Inside the control cabinet of a washed-down machine, a 2 mm galvanised panel carries the drives and terminals: about 20 kg in all. It must stand off the cabinet's back, which is 2 mm stainless and may not be pierced here, as water would find the hole.

The panel has four 6.6 mm holes in a rectangle, 368 mm wide and 719 mm high. It goes in through the door and is held by M6 screws, 8 mm long, from the front. Behind it screw ends stand out 3 mm. Where a cable passes, rubber lips stand out 2 mm from the panel and 2 mm from the back. None of these may touch the other side.

Design the stand-off. We use 240 a year.

The back can't be drilled, so the stand-off is a round boss welded onto it, in 304 like the wall. It is turned from 20 mm bar, tapped M6 right through and parted off.

Its length is 8 mm. The screw spends 2 mm in the panel and has 6 mm of thread, one full diameter, with 2 mm left before it would press on the cabinet's back. The same 8 mm clears the 3 mm screw ends, and the two rubber lips that together take 4.

Each pillar carries some 50 N, so strength decides nothing. The 20 mm diameter gives the thin back a broad foot and the panel a flat seat round its hole.

CAD program (OpenSCAD, mm):

```openscad
// Panel pillar.

$fn = 96;

CAB_T = 2;
PANEL_X = 10;

eps = 0.01;

difference() {
    cylinder(r = 10, h = PANEL_X - CAB_T);
    translate([0, 0, -eps])
        cylinder(r = 3, h = PANEL_X - CAB_T + 2 * eps);
}
```
